- Protects the rod thread of an air cylinder from knocks and dirt between factory and machine.
- Datum: the rod's tip. The thread is M16 x 1.5, and a nut's face lies 22.5 mm along it.
- All thread between tip and nut should be covered.
- It goes on by a push of the hand, stays on in a carton, and comes off by hand without tools.
- It is thrown away after one use, so it must be cheap.
- Store and transport, -20 to 70 °C.
- 20,000 a year.

A soft cap that grips by its own stretch needs no thread and no clip. Injection-moulded TPE gives that stretch, and the simple cup shape comes straight off a core.

The bore is 15.4 mm at the closed end, 0.3 mm a side less than the thread. It widens by half a degree a side towards the mouth, so the cap starts easily and grips more as it goes on. A small bevel at the mouth finds the rod.

It is 22.5 mm deep and ends at the nut, so no thread stays bare. The closed end is 1.6 mm thick and takes knocks on the tip. Outside it is 19.4 mm at the mouth, with a 3 mm radius round the closed end.

The part in CadQuery (millimetres):

```python
"""Thread protector. z = 0 is where it meets the rod's tip."""

from math import radians, tan
import cadquery as cq

LEAD_IN = 0.5  # chamfer on bores and ends that are put together
ROD_M = 16
ROD_NUT_AT = 22.5
PROTECTOR_D, PROTECTOR_WALL, PROTECTOR_GRIP, PROTECTOR_R = 19.4, 1.6, 0.3, 3
PLASTIC_DRAFT = 1


def lean(height, angle):
    """How far a drafted wall leans over its height."""
    return height * tan(radians(angle))


def section(*corners):
    """Half section about Z through corners (diameter, z)."""
    return cq.Workplane("XZ").polyline([(d / 2, z) for d, z in corners]).close()


taper = 2 * lean(ROD_NUT_AT, PLASTIC_DRAFT / 2)
inner = ROD_M - 2 * PROTECTOR_GRIP
protector = (
    section((0, 0), (inner, 0), (inner + taper, ROD_NUT_AT - LEAD_IN), (inner + taper + LEAD_IN, ROD_NUT_AT),
            (PROTECTOR_D, ROD_NUT_AT), (PROTECTOR_D - 2 * lean(ROD_NUT_AT, PLASTIC_DRAFT), -PROTECTOR_WALL),
            (0, -PROTECTOR_WALL))
    .revolve(360, (0, 0, 0), (0, 1, 0))
    .edges("%CIRCLE and >>Z[1]").fillet(LEAD_IN)  # floor of the bore
    .edges("%CIRCLE and <Z").fillet(PROTECTOR_R)  # closed end
)

result = protector
```
